A robot car's output shaft comes in two halves. This one, on the side away from the wheel, supports the shaft's inner end and turns a slotted disc that counts travel. Distances run from the gearbox's middle plane towards the disc, in mm.

- Tie to the other half: a steel pin, 2 square with its corners rounded to 2.5, which ends at 9.
- A loose gear on that pin ends at 0.5 and needs a face to run on.
- A crown gear leaves a radius of 4.1 free between 1.6 and 4.1.
- ABS housing wall from 8.1, with a 0.3 lead-in and then a bearing bore of 5.52 from 8.4 up to 10.7.
- The disc fits a shaft 5.4 round and 3.7 over two flats, stops on a shoulder at 11, and the tip is at 18.4.
- 7 N on the bearing at 200 rpm, greased; hardly any torque.
- Annual quantity: 40,000.

The torque is trifling, so support decides the shape. The pin brings bending from the wheel side, and a short socket would let it rock. I make the socket 8.35 mm deep, up to the pin's end and into the bearing's length, and 1.94 mm across so that it grips the 2 mm square.

The part is moulded in nylon PA6, which runs well in the greased ABS bore. It is parted along its axis, so the 5.4 mm journal and the flats need no draft. On 2.3 mm of bearing, 7 N makes about 0.6 MPa.

Its foot begins 0.15 mm from the loose gear and is a plain 5.4 mm round, well clear of the crown gear. A 7 mm collar stops 0.15 mm before the housing wall and keeps the shaft from drifting out. Beyond the shoulder, two flats 7.4 mm long take the disc. The tip has a 1.8 mm hole, 6 mm deep.

CAD program (CadQuery, mm):

```python
"""Shaft end. The inner end, for the encoder disc; the second gear, loose on the pin, runs against its foot.

The foot is z = 0, 0.65 from the gearbox's middle, and z points to the disc.
SECOND_Z and SQUARE_FOOT count from the middle towards the wheel, so they are negative here.
"""

import cadquery as cq

BOX_T = 18.8
BOX_WALL = 1.3
BOX_IN = BOX_T / 2 - BOX_WALL
SHAFT_D, SHAFT_FLATS, SHAFT_TIP, SHAFT_SHOULDER = 5.4, 3.7, 18.4, 11  # TT output shaft
SHAFT_HOLE = 1.8
SHAFT_HOLE_L = 6
COLLAR_D = 7
COLLAR_T = 1.2
SQUARE = 2
SQUARE_FOOT = -9
JOURNAL_D = 2.5  # the pin's round middle, on which the second gear runs
END_PLAY = 0.15
PIN_GRIP = 0.06
LEAD_IN = 0.3
SECOND_Z = -0.5


def shaft_stub(foot, socket):
    """Collar, journal and flatted tip of a shaft end, over a square socket. foot and socket count from the gearbox's middle; the foot is z = 0."""
    collar, tip = BOX_IN - END_PLAY - foot, SHAFT_TIP - foot
    flats = (
        cq.Workplane("XY")
        .workplane(offset=SHAFT_SHOULDER - foot)
        .rarray(1, SHAFT_FLATS + SHAFT_D, 1, 2)
        .rect(SHAFT_D, SHAFT_D)
        .extrude(SHAFT_TIP)
    )
    ring = cq.Workplane("XY").workplane(offset=collar - COLLAR_T).circle(COLLAR_D / 2).extrude(COLLAR_T)
    side, radius = SQUARE - PIN_GRIP, (JOURNAL_D - PIN_GRIP) / 2
    square = (
        cq.Workplane("XY")
        .rect(side, side)
        .extrude(socket - foot)
        .intersect(cq.Workplane("XY").circle(radius).extrude(socket - foot))
    )
    mouth = (
        cq.Workplane("XY")
        .rect(side + 2 * LEAD_IN, side + 2 * LEAD_IN)
        .extrude(LEAD_IN, taper=45)
        .intersect(cq.Workplane("XY").circle(radius + LEAD_IN).extrude(LEAD_IN, taper=45))
    )
    return (
        cq.Workplane("XY")
        .circle(SHAFT_D / 2)
        .extrude(tip)
        .faces(">Z")
        .edges()
        .chamfer(LEAD_IN)
        .cut(flats)
        .faces(">Z")
        .edges("|X")
        .chamfer(LEAD_IN)
        .union(ring)
        .faces(">Z")
        .workplane(origin=(0, 0, tip))
        .hole(SHAFT_HOLE, SHAFT_HOLE_L)
        .cut(square)
        .cut(mouth)
    )


result = shaft_stub(END_PLAY - SECOND_Z, -SQUARE_FOOT)
```
